An underwater vehicle rests its front rubber foot in a round cup on a deck cradle. We need the beam under that cup, ten a year.

Measure from the foot's vertical axis. The cup's base is 96 mm across and sits centrally on that axis. Two posts stand left and right, their inner faces 300 mm apart and their lower ends 23 mm below the cup's base, and the beam joins them. Two upright cross plates run past the posts, one in front and one behind: the rear face of the forward one is 26 mm ahead of the axis, and the front face of the after one is 114 mm behind it. The cup also rests on the forward plate's top edge, so your top face must be level with it.

The foot brings 1.9 kN at rest; design for 3.8 kN when the ship slams. It's an open deck, wet with salt water.

The beam spans 300 mm under a central load, so a length of stock box section is enough: 80 × 40 mm with a 5 mm wall, in S235. It is sawn square and has no holes. The posts cover only the top 23 mm of its ends, so water can run out below them. It is welded in and painted with the cradle.

Taken alone on simple supports, it sees 3,800 × 300 / 4 = 285 N·m. With a section modulus of about 12,300 mm³, that is 23 MPa. The forward plate shares the load in practice.

The 80 mm side lies flat. Set against the forward plate, it reaches 54 mm behind the foot's axis. Its corners are rounded to 10 mm, so the flat top ends at 44 mm. The cup's base ends at 48 mm, so its rear edge stands over the rounding, up to 0.8 mm clear of it. The fillet weld there must fill that gap. Nothing needs a deeper section, and 40 mm keeps the beam light.

The part in build123d (millimetres):

```python
"""Foot bed. It is drawn along Z, from the right post at z = 0 to the left one; X points forward and Y down.
The origin is the middle of its right end, 14 mm behind the foot's axis and 20 mm below the cup's base."""

import math
from build123d import *

Z = Vector(0, 0, 1)


def tan(degrees):
    return math.tan(math.radians(degrees))


UPRIGHT_Y = 150


def place(origin, z=Z, x=None):
    return Location(Plane(origin, x_dir=x, z_dir=z))


def chain(points):
    """Edges through (u, v) points; (u, v, radius) is reached by an arc, counter-clockwise if the radius is positive."""
    edges = []
    for a, b in zip(points, points[1:]):
        start, end = Vector(a[0], a[1]), Vector(b[0], b[1])
        chord = end - start
        if len(b) == 3:
            rise = math.copysign(abs(b[2]) - math.sqrt(max(b[2] ** 2 - chord.length ** 2 / 4, 0)), b[2])
            edges.append(Edge.make_three_point_arc(start, (start + end) / 2 + chord.cross(Z).normalized() * rise, end))
        elif chord.length > 1e-6:
            edges.append(Edge.make_line(start, end))
    return edges


def half_section(outside, inside=()):
    """The face that is revolved: both lists run from the low end to the high end, in (radius, z)."""
    inside = list(inside) or [(0, outside[0][1]), (0, outside[-1][1])]
    ends = chain([inside[0][:2], outside[0][:2]]) + chain([outside[-1][:2], inside[-1][:2]])
    return Plane.XZ * Face(Wire(chain(outside) + chain(inside) + ends))


def drill(holes):
    """Cuts holes out of the part that is being built; threads are plain, at their major diameter."""
    cutters = []
    for h in holes:
        r, mouth = h.get("ream", h["d"]) / 2, h.get("countersink", 0) / 2
        side = [(mouth, -1), (mouth, 0), (r, mouth - r)] if mouth else [(h["tap"] / 2, -1), (h["tap"] / 2, h["tap_depth"]), (r, h["tap_depth"])] if "tap" in h else [(r, -1)]
        cutters.append(place(h["at"], h["along"]) * Solid.revolve(half_section([*side, (r, h["depth"])]), 360, Axis.Z))
    for cutter in cutters:
        add(cutter, mode=Mode.SUBTRACT)


BED = (80, 40)
BED_BAR = dict(section=dict(type="box", w=BED[0], h=BED[1], wall=5), length=2 * UPRIGHT_Y, holes=[])
bar = BED_BAR

s, spare = bar["section"], 150
with BuildPart() as part:
    with BuildSketch(Plane.XY.offset(-spare)):
        if s["type"] in ("round", "tube"):
            Circle(s["d"] / 2)
            if "wall" in s:
                Circle(s["d"] / 2 - s["wall"], mode=Mode.SUBTRACT)
        elif s["type"] == "rect":
            Rectangle(s["w"], s["h"])
        elif s["type"] == "box":
            RectangleRounded(s["w"], s["h"], 2 * s["wall"])
            RectangleRounded(s["w"] - 2 * s["wall"], s["h"] - 2 * s["wall"], s["wall"], mode=Mode.SUBTRACT)
        elif s["type"] == "angle":
            Polygon((0, 0), (s["w"], 0), (s["w"], s["wall"]), (s["wall"], s["wall"]), (s["wall"], s["h"]), (0, s["h"]), align=None)
        else:
            Rectangle(s["w"], s["h"], align=(Align.CENTER, Align.MIN))
            with Locations((0, s["wall"])):
                Rectangle(s["w"] - 2 * s["wall"], s["h"], align=(Align.CENTER, Align.MIN), mode=Mode.SUBTRACT)
    extrude(amount=bar["length"] + 2 * spare)
    split(bisect_by=Plane((0, 0, 0), z_dir=(-tan(bar.get("start", 0)), 0, 1)), keep=Keep.TOP)
    split(bisect_by=Plane((0, 0, bar["length"]), z_dir=(-tan(bar.get("end", 0)), 0, 1)), keep=Keep.BOTTOM)
    drill(bar["holes"])

result = part.part
```
